Rain runs down the carrying cord of a hanging toy into its anchor, a plastic block inside the rear shell. Moulding that block leaves a window through to the electronics, and this piece must shut it for good. The window is 2.6 mm wide and 2 mm high where it opens in the block's flat inner face. The cord's passages cross it about 1.3 mm behind that face, and the cord itself runs about 2 mm behind it. Beside the window, two ribs about 5 mm apart stand 6 mm out from the face. Once the head is closed, a tab of its crown ends 0.7 mm in front of the face, level with the window's upper edge and above. The cord must stay free to be threaded in and out from outside. The piece is pushed in by hand from the inside before the head is closed, carries no load, and is needed 100,000 times a year.

Only a short stretch of the window, 1.3 mm deep, has walls all round, so the seal has to work there. The plug's body is 1.2 mm long and stays out of the cord's passages.

It measures 2.8 × 2.2 mm, 0.1 mm more than the window on every side. Silicone gives way by that much under a blunt 3 mm pin, held in the hand because a thumb does not fit between the ribs, and then holds by its own squeeze, without glue. The leading edges are chamfered by 0.3 mm to start it.

A flange 0.6 mm thick overlaps the window by 0.8 mm all round. It stops the plug at the right depth, gives the pin something to push on and covers the joint a second time. At 4.2 mm wide it passes between the ribs, and it stays 0.1 mm clear of the crown's tab, so it must not be made thicker.

It is compression moulded and parted at the flange's rim, so the flash stays clear of both sealing faces.

The model, in OpenSCAD:

```openscad
// Anchor plug. Its origin is the middle of the face that lies on the anchor's block.

$fn = 96;

GAP = 0.1;  // squeeze: the body is larger than the window by this on every side
LEAD_IN = 0.3;
BRIDGE_W = 2.6;  // the window's width, and below it its height
BRIDGE_H = 2;
PLUG_L = 1.2;  // the body's length, and below it the flange's overlap and thickness
PLUG_RIM = 0.8;
PLUG_T = 0.6;
eps = 0.01;

module body() {
    w = BRIDGE_W + 2 * GAP;
    h = BRIDGE_H + 2 * GAP;

    // sunk into the flange by eps
    translate([0, 0, -eps])
        hull() {
            linear_extrude(PLUG_L - LEAD_IN + eps)
                square([w, h], center = true);
            linear_extrude(PLUG_L + eps)
                square([w - 2 * LEAD_IN, h - 2 * LEAD_IN], center = true);
        }
}

module flange() {
    translate([0, 0, -PLUG_T])
        linear_extrude(PLUG_T)
            offset(r = PLUG_RIM)
                square([BRIDGE_W, BRIDGE_H], center = true);
}

union() {
    body();
    flange();
}
```
